We need the round side wall of a combat robot's body. It stands on a 530 mm base plate and carries a 530 mm top plate 213 mm higher. Heights are from its lower edge.

Angle clips inside join it to both plates, with M6 screws through the wall at heights 15 and 198, on four lines 90 degrees apart. When the weapon is hit, the top plate pushes sideways on the upper edge with up to 3.8 kN.

People must reach the batteries and wiring from all sides. A switch key, whose handle fills heights 36 to 66, is drawn straight out at 26 degrees from the midpoint between two screw lines. The wall may weigh 2 kg at most. One is needed a year, and there is no money for tooling.

A closed wall 4 mm thick would weigh 3.8 kg. Four windows, 382 x 152 mm, bring it to about 1.5 kg and give access all round. Their sill is at height 33, so the key's handle passes nearly 3 mm above it.

Between the windows stand four posts, 31 mm wide at the waist, on the screw lines. Two of them take a sideways push in their own plane, 1.9 kN each. The windows have full round ends, so the posts widen towards both rims as the bending grows, and the stress in them peaks near 46 MPa. Square-ended windows would give about 220 MPa, above the yield of 5052-H32 (about 190).

The sheet is laser cut flat with all its holes, then rolled and welded; 5052 suits both. The seam lies in the middle of a window, which leaves only two short lengths of seam to weld, across the 33 mm lower band and the 28 mm upper one.

The part in FreeCAD (millimetres):

```python
"""Drum wall. Rolled and welded; the seam lies on +x, in the middle of a window."""

import math
import FreeCAD as App
import Part
from FreeCAD import Vector

CLEAR = {3: 3.4, 4: 4.5, 5: 5.5, 6: 6.6, 8: 9}
DRUM_R, WALL, DRUM_H = 265, 4, 213
BASE_Z, BASE_T = 15, 5
FLOOR_Z = BASE_Z + BASE_T
RIM_Z = FLOOR_Z + DRUM_H
POSTS = (0, 90, 180, 270)
SEAM_ANGLE = -45
WINDOW_L, WINDOW_H, WINDOW_Z = 382, 152, 129
RIM_SCREW_IN = 15
RIM_SCREW_ZS = (FLOOR_Z + RIM_SCREW_IN, RIM_Z - RIM_SCREW_IN)


def cos(degrees):
    return math.cos(math.radians(degrees))


def polar(r, degrees, z=0):
    return Vector(r * cos(degrees), r * cos(degrees - 90), z)


def spline(points):
    curve = Part.BSplineCurve()
    curve.interpolate(Points=points, Parameters=[k / (len(points) - 1) for k in range(len(points))])
    return curve.toShape()


def window_cutter():
    """A window as it lies after rolling: cut square to the sheet, so its edges point at the drum's axis."""
    middle, r = DRUM_R - WALL / 2, WINDOW_H / 2
    end = [polar(r, a) for a in range(-90, 91, 5)]
    outlines = []
    for depth in (DRUM_R / 2, DRUM_R + 10):
        near = [Vector(depth, depth * math.tan((WINDOW_L / 2 - r + p.x) / middle), p.y) for p in end]
        far = [Vector(p.x, -p.y, -p.z) for p in near]
        outlines.append(Part.Wire([
            spline(near),
            Part.makeLine(near[-1], far[0]),
            spline(far),
            Part.makeLine(far[-1], near[0]),
        ]))
    return Part.makeLoft(outlines, True, True)


wall = Part.makeCylinder(DRUM_R, DRUM_H).cut(Part.makeCylinder(DRUM_R - WALL, DRUM_H))

cutter = window_cutter().translated(Vector(0, 0, WINDOW_Z - FLOOR_Z))
for a in POSTS:
    wall = wall.cut(cutter.rotated(Vector(0, 0, 0), Vector(0, 0, 1), a))

for a in POSTS:
    for z in RIM_SCREW_ZS:
        start = polar(DRUM_R - 2 * WALL, a - SEAM_ANGLE, z - FLOOR_Z)
        wall = wall.cut(Part.makeCylinder(CLEAR[6] / 2, 4 * WALL, start, polar(1, a - SEAM_ANGLE)))

result = wall
Part.show(result)
```
